Top moving plate of a microscope stage: takes 160 × 110 mm inserts, carries 50 N, travels ±42.5 mm in y (stops at ±45).

Datum: optical axis and floor of the aluminium plate below, 328 mm wide between walls, 235 mm long. Stay under 14 mm high.

Two 175 mm steel rails hang from you: backs at x ±145.5, tops 5.5 high, M4 threads at x ±149, y ±25 and ±75. Their mates, as long and as high, stand on the plate below at x ±155.2 to ±163.5. Your right rail has a 1.5 mm alumina bar on its back, up to 4 mm high.

Motor, sensors and lead cover stand at x 112 to 143, y −64 to 111, up to 4.8 high.

You also carry a scale tape (x 123.5, face 5.7 high), 5 × 2 mm magnets at (134, −11.7) and (134, 97.7), a 3 mm stop pin at (−138, 0), and a focus unit on M4 screws at (±104, ±68). For shipping, an M4 × 30 screw comes up from below into your thread at (−103, −60).

200 yearly.

Rail seats, opening and pockets must agree closely, so the plate is milled from 6061-T6. A steel plate would grow 0.07 mm less than the aluminium one below over 309 mm and 20 K, and upset the rails' preload.

It measures 327 × 235 × 10 mm, with 0.5 mm free below and at each side. The opening is 160.2 × 110.2 mm and 4 mm deep, over a 3.1 mm ledge that carries the insert.

Above the rail seats 5 mm of metal remains: 2 mm under the screw heads and 3 mm of counterbore, which sinks M4 button heads below the surface. The right rail's shoulder is only 1 mm high, because the alumina bar needs the space beneath it.

A 5.5 mm deep pocket passes over the motor and sensors. It runs out at the back edge, since the lead cover enters there. Other pockets leave a 3 mm skin to save moving mass, with full thickness round the focus unit's threads. Sag under 50 N is still to be tested.

CAD program (CadQuery, mm):

```python
"""Top plate. z = 0 lies 19.5 mm under the brief's datum, the floor of the plate below."""

import cadquery as cq

CLEAR = {2: 2.4, 2.5: 2.9, 3: 3.4, 4: 4.5, 5: 5.5, 6: 6.6}
STAGE_W = 235
STAGE_H = 30
WEB_TOP = 19.5
GAP = 0.5
TOP_L = 327
APERTURE, INSERT_PLAY, LEDGE = (160, 110), 0.2, 3  # stage insert 160 x 110
TRANSPORT_LOCK = (-103, -60)  # for shipping, an M4 x 30 goes up through all three plates here
SPAN, TRAVEL, RAIL = 309, 85, 175
DRIVE_Z = 12
RAIL_W = 9
RAIL_H = 8
RAIL_Z = 9
RAIL_PITCH = 50
RAIL_END = 12.5
RAIL_HOLE_W = 5.5
RAIL_GRIP = 2
CEILING = RAIL_Z + RAIL_H / 2 + GAP
MOTOR_U = -36
CARRIER_L = 56
CARRIER_W = (11.5, 42.5)
BOARD_U = 43
BOARD_W = 28.5
HALL = (5, -8)
MAGNET = (5, 2)
MAGNET_REACH = 7.2
STOP_W, PIN, PAD = 16.5, (3, 8), (6, 3)
SCANNER_SCREWS = [(sx * 104, sy * 68) for sx in (-1, 1) for sy in (-1, 1)]

# Each guide's frame has x along the rail and y towards the middle of the plate.
GUIDES = [
    cq.Plane(origin=(s * SPAN / 2, 0, DRIVE_Z), xDir=(0, s, 0), normal=(0, 0, 1))
    for s in (1, -1)
]


def block(xs, ys, zs, r=0, at="XY"):
    """A box with rounded upright edges; a side is a range, or a width about 0."""
    (x0, x1), (y0, y1) = (sorted(v) if isinstance(v, tuple) else (-v / 2, v / 2) for v in (xs, ys))
    body = (
        cq.Workplane(at)
        .workplane(offset=zs[0])
        .center((x0 + x1) / 2, (y0 + y1) / 2)
        .rect(x1 - x0, y1 - y0)
        .extrude(zs[1] - zs[0])
    )
    return body.edges("|Z").fillet(r) if r else body


def rounds(points, d, z0, z1, at="XY"):
    return cq.Workplane(at).workplane(offset=z0).pushPoints(points).circle(d / 2).extrude(z1 - z0)


under = WEB_TOP + GAP
part = (
    block(TOP_L, STAGE_W, (under, STAGE_H), 3)
    .cut(block(*(v + INSERT_PLAY for v in APERTURE), (STAGE_H - 4, STAGE_H), 3.5))
    .cut(block(*(v - 2 * LEDGE for v in APERTURE), (under, STAGE_H), 7))
)

# rail seats and their counterbored screws
drive_under = under - DRIVE_Z
head_z = RAIL_Z + RAIL_H / 2 + RAIL_GRIP
rail_screws = [
    (RAIL_END - RAIL / 2 + k * RAIL_PITCH, RAIL_HOLE_W) for k in range(RAIL // RAIL_PITCH + 1)
]
for guide in GUIDES:
    part = (
        part.cut(block(STAGE_W, (0, RAIL_W), (drive_under, CEILING - GAP), at=guide))
        .cut(block(STAGE_W, (-RAIL_W - GAP, 0), (drive_under, CEILING), at=guide))
        .cut(rounds(rail_screws, CLEAR[4], head_z - RAIL_GRIP, head_z, guide))
        .cut(rounds(rail_screws, 8.5, head_z, head_z + 5, guide))
    )

# room for motor, scale and magnets
reach = (MOTOR_U - CARRIER_L / 2 - TRAVEL / 2 - 5, 140)
magnets = [
    (BOARD_U + s * (TRAVEL / 2 + HALL[0] + MAGNET_REACH), BOARD_W + HALL[1]) for s in (-1, 1)
]
magnet_z = CEILING - MAGNET[1] / 2
stop_z = WEB_TOP - DRIVE_Z - PAD[1]
part = (
    part.cut(block(reach, (RAIL_W + 2, CARRIER_W[1] + 1.5), (drive_under, CEILING), 5, GUIDES[0]))
    .cut(rounds(magnets, MAGNET[0] + 0.1, magnet_z, magnet_z + MAGNET[1], GUIDES[0]))
    .cut(rounds([(0, STOP_W)], PIN[0], stop_z, stop_z + 11, GUIDES[1]))
    .cut(block(STAGE_W, (0, RAIL_W + 4), (0, CEILING - 1.5), at=GUIDES[0]))
)

for s in (-1, 1):
    part = part.cut(block(190, (s * 61, s * 112), (under, STAGE_H - 3), 7))  # lightening
part = (
    part.cut(block((-131, -111), 224, (under, STAGE_H - 3), 7))
    .cut(rounds(SCANNER_SCREWS, 4, under, STAGE_H))
    .cut(rounds([TRANSPORT_LOCK], 4, under, STAGE_H))
)

result = part
```
